A service opening in the back of a robot's torso needs a removable cover that also carries two buttons. The torso is a cone of 1.5 mm sheet, with an outer radius of 142.8 mm at the opening's centre and a wall that leans out 5.3 degrees toward the top; the opening is 110 mm wide and 114 mm high. From that centre, an emergency stop (22 mm thread, collar 29 mm) sits 31 mm up, and a reset button (16 mm thread, collar 19 mm) 24 mm down. The wall has M4 nuts 61 mm to either side, 42 mm above and below. A hand may strike the stop with 150 N, and disinfectant mist settles on the back. Twelve a year are needed.

The cover must follow a cone and still give two buttons flat seats. Bent sheet can't do both, and a mould makes no sense for 12 a year, so it is printed in PA12 powder and painted.

It is 4 mm thick and laps the opening by 12 mm all round, which makes it 134 x 138 mm. Taken as a flat strip across the 110 mm opening, less the button's hole, it sees about 13 MPa under 150 N. PA12 bears some 45 MPa, and the curve adds stiffness.

Each button sits on a round pad with parallel faces, 6 mm thick: 34 mm across for the stop and 28 mm for the reset. Collar and nut then clamp squarely, and the seals close.

The four screw holes are 5.5 mm for M4, to forgive the print's tolerance. Each has a shallow flat seat, 9.5 mm across, so the head doesn't rock on the curve.

The part in FreeCAD (millimetres):

```python
"""Door. Its origin is on the torso's axis, at ground level; z is up and the back faces -x, so the opening's centre is at x = -142.8, z = 704."""

import math
import FreeCAD as App
import Part
from FreeCAD import Vector

SIDES = (1, -1)
CLEAR = {2.5: 2.9, 3: 3.4, 4: 4.5, 5: 5.5, 6: 6.6, 8: 9, 10: 10.5}  # clearance holes by thread
SHELL_T = 1.5
TORSO_Z = 428
TORSO_TOP = 781
TORSO_R0 = 117
TORSO_R1 = 150
DOOR_Z, DOOR_W, DOOR_H, DOOR_R, DOOR_LAP, DOOR_T, DOOR_SCREWS = 704, 110, 114, 8, 12, 4, (61, 42)  # rear opening for belts, pump and strainer
STOP_Z = 735
RESET_Z = 680
STOP_PAD = 4.5
GLAND_HOLE = 16.5


def sin(degrees):
    return math.sin(math.radians(degrees))


def cos(degrees):
    return math.cos(math.radians(degrees))


def polar(r, angle, z=0):
    return Vector(r * cos(angle), r * sin(angle), z)


def holes(shape, places, d, depth):
    """Flat-ended holes that go down from each place."""
    return shape.cut([Part.makeCylinder(d / 2, depth, point, out * -1) for point, out in places])


TORSO_LEAN = (TORSO_R1 - TORSO_R0) / (TORSO_TOP - TORSO_Z)


def torso_r(z):
    return TORSO_R0 + TORSO_LEAN * (z - TORSO_Z)


def on_torso(angle, z, height=0):
    """A point so far above the torso's outside, and the direction out of the wall."""
    out = polar(1, angle, -TORSO_LEAN).normalize()
    return polar(torso_r(z), angle, z) + out * height, out


def door_holes(height):
    return [on_torso(180 + s * math.degrees(math.asin(DOOR_SCREWS[0] / torso_r(z))), z, height) for z in (DOOR_Z - DOOR_SCREWS[1], DOOR_Z + DOOR_SCREWS[1]) for s in SIDES]


STOP, RESET = (on_torso(180, z, STOP_PAD) for z in (STOP_Z, RESET_Z))
DOOR_DEPTH = 32  # of the curved wall, seen from behind


def door_block(more=0):
    """The door's rounded outline, extruded along x through the torso's wall."""
    depth, w, h = DOOR_DEPTH + DOOR_LAP, DOOR_W + 2 * more, DOOR_H + 2 * more
    block = Part.makeBox(2 * depth, w, h, Vector(-TORSO_R1 - depth, -w / 2, DOOR_Z - h / 2))
    return block.makeFillet(DOOR_R + more / 2, [e for e in block.Edges if e.BoundBox.XLength > depth])


def torso_cone(more=0):
    """The torso's outside, or a cone that follows it so far outside it."""
    return Part.makeCone(TORSO_R0 + more, TORSO_R1 + more, TORSO_TOP - TORSO_Z, Vector(0, 0, TORSO_Z))


def make_door():
    door = door_block(DOOR_LAP).common(torso_cone(DOOR_T)).cut(torso_cone())
    for button, d in ((STOP, 22.5), (RESET, GLAND_HOLE)):
        point, out = button
        boss = Part.makeCylinder((d + 11.5) / 2, STOP_PAD + SHELL_T, point, out * -1)
        door = door.fuse(boss).removeSplitter()
        door = holes(door, [button], d, STOP_PAD + SHELL_T)
    door = holes(door, door_holes(DOOR_T + 1), CLEAR[5], DOOR_T + 2)
    door = holes(door, door_holes(DOOR_T + 0.5), 9.5, 1)
    return door.removeSplitter()


result = make_door()
Part.show(result)
```
